A track's idler is kept taut by a spring, through a pair of rocking plates. Design one plate. From its pivot, x points away from the spring and y toward the idler.

- Pivot: a fixed 18 mm post.
- The idler's axle is held by an M6 screw at (−20, 60.9).
- A bar across both plates takes the spring. It has two M5 screws, at (−52, −1) and (−38, −1).
- A fixed block fills x −66 to −38, y −65 to −27. It must stop the plate after about 10° as the idler moves out, and 13° as it moves in.
- A fixed side plate leaves 5.5 mm beside the bar's end. Its upper edge slopes from (−71, −31) up to (−12, 15), and the bar's screws swing past it.
- Cleats pass at x = −83.
- Load per plate: 400 N at the idler, 153 N at the spring.
- Mud; ten a year.

All the interfaces lie in one plane, so a flat plate will do: 5052-H32, laser-cut 5 mm thick. In the 5.5 mm available that leaves 0.5 mm of play. No screw head may stand out there, so the two M5 screws are countersunk, 2.9 mm deep. The idler's screw lies beyond the side plate's edge, and needs only a plain 6.6 mm hole.

The outline is drawn round the points that matter: a 13 mm radius at the pivot, 10 mm at the idler's screw, and a broad foot for the spring's bar. Two further corners are the stops. A tail beside the fixed block meets it after 10° outward, and a heel above the block meets it after about 13° inward. No separate stop pieces are needed.

The pivot hole is reamed after cutting, and its mouths are chamfered. It carries the difference of the two forces, about 250 N: 250 / (18 × 4) = 3.5 MPa between the chamfers, low enough to run on the bare post in dirt.

CAD program (build123d, mm):

```python
"""Right rocker. The bar's screws are sunk in the face that looks away from the idler, z = 0, so that they swing past the side plate. The brief's pivot lies at (20, 253) here."""

import math
from build123d import *

LEFT, RIGHT = -1, 1
CLEAR = {3: 3.4, 4: 4.5, 5: 5.5, 6: 6.6, 8: 9, 10: 11, 20: 20.5}  # ISO 273 clearance holes, save the closer one for M20
COUNTERSINK = 2.24  # ISO 10642: the head, in diameters
LEAD_IN = 0.5  # the chamfer at the mouth of a bore that a pin, bush or sleeve enters
LINK = 12.7
TRACK_LINKS = 90
TRACK_R = 117
IDLER_TEETH = 22
FLIPPER_T = 5
ROCKER_PIVOT = (20, 253)
ROCKER_PIN = 18
ROCKER_TAIL = (-5, 212, 6)  # x, y, radius; the heel meets the fixed block as the idler moves in, the tail after 10 degrees as it moves out
SPRING_X = -32
SPRING_SEAT_Y = 252
SPRING_SEAT_SCREWS = (-32, -18)
ECCENTRIC = 4.5


def polar(r, angle, at=(0, 0)):
    return (at[0] + r * math.cos(math.radians(angle)), at[1] + r * math.sin(math.radians(angle)))


def bearing_of(a, b):
    return math.degrees(math.atan2(b[1] - a[1], b[0] - a[0]))


def pitch_radius(teeth):
    return LINK / 2 / math.sin(math.pi / teeth)


def chain_runs(large, small, centres):
    """Half a chain in links: round the large wheel, along the straight, round the small wheel; and the straight's lean."""
    lean = math.asin((large - small) / centres)
    step = lambda r: 2 * math.asin(LINK / 2 / r)
    return (math.pi / 2 + lean) / step(large), centres * math.cos(lean) / LINK, (math.pi / 2 - lean) / step(small), math.degrees(lean)


def chain_centres(large, small, links):
    centres = links * LINK / 3
    for _ in range(30):
        centres += (links / 2 - sum(chain_runs(large, small, centres)[:3])) * LINK
    return centres


IDLER_R = pitch_radius(IDLER_TEETH)
FLIPPER_LONG = chain_centres(TRACK_R, IDLER_R, TRACK_LINKS)
DOWN = (Align.CENTER, Align.CENTER, Align.MAX)


def around(circles, on=Plane.XY):
    """The outline drawn tight round circles (x, y, r), anticlockwise; no r is a sharp corner, a negative r a hollow one."""
    circles = [(*c, 0)[:3] for c in circles]
    lines = []
    for a, b in zip(circles, circles[1:] + circles[:1]):
        out = bearing_of(a, b) - math.degrees(math.acos((a[2] - b[2]) / math.dist(a[:2], b[:2])))
        lines.append((polar(a[2], out, a), polar(b[2], out, b), out))
    edges = []
    for (x, y, r), before, after in zip(circles, lines[-1:] + lines, lines):
        if r:
            sweep = (after[2] - before[2]) % 360 - 360 * (r < 0)
            edges.append(Edge.make_three_point_arc(before[1], polar(r, before[2] + sweep / 2, (x, y)), after[0]))
        edges.append(Edge.make_line(after[0], after[1]))
    return on * Face(Wire(edges))


def face_at(axis, at, way=1):
    """The plane across an axis that looks along it, or against it; it keeps the other two coordinates in their order."""
    return lambda u, v: Plane({"x": (at, u, v), "y": (u, at, v), "z": (u, v, at)}[axis], z_dir=tuple(way * (a == axis) for a in "xyz"))


def holes(d, spots, depth, face):
    """Plain holes into a face."""
    with Locations(*[face(*spot) for spot in spots]):
        Cylinder(d / 2, depth, align=DOWN, mode=Mode.SUBTRACT)


def through(d, spots, axis="z"):
    holes(d, spots, 2000, face_at(axis, 1000))


def both_faces(axis, low, high):
    return [face_at(axis, low, -1), face_at(axis, high)]


def lead_ins(d, spots, faces):
    """Chamfers the mouths of bores."""
    with Locations(*[face(*spot) for face in faces for spot in spots]):
        Cone(d / 2 - LEAD_IN, d / 2 + LEAD_IN, 2 * LEAD_IN, align=DOWN, mode=Mode.SUBTRACT)


SPRING_SEAT_BOLTS = [(x, SPRING_SEAT_Y) for x in SPRING_SEAT_SCREWS]
IDLER_SCREW = (0, FLIPPER_LONG + ECCENTRIC)
side = RIGHT

heel, throat = (SPRING_X - 9, SPRING_SEAT_Y - 8, 4), (SPRING_X + 15, SPRING_SEAT_Y - 17, -6)
with BuildPart() as part:
    extrude(around([heel, throat, ROCKER_TAIL, (*ROCKER_PIVOT, 13), (*IDLER_SCREW, 10), (SPRING_X - 12, SPRING_SEAT_Y + 4, 4)]), FLIPPER_T)
    through(ROCKER_PIN, [ROCKER_PIVOT])
    through(CLEAR[6], [IDLER_SCREW])
    with Locations(*[both_faces("z", 0, FLIPPER_T)[side == LEFT](*spot) for spot in SPRING_SEAT_BOLTS]):
        CounterSinkHole(CLEAR[5] / 2, 5 * COUNTERSINK / 2, FLIPPER_T, 90)
    lead_ins(ROCKER_PIN, [ROCKER_PIVOT], both_faces("z", 0, FLIPPER_T))

result = part.part
```
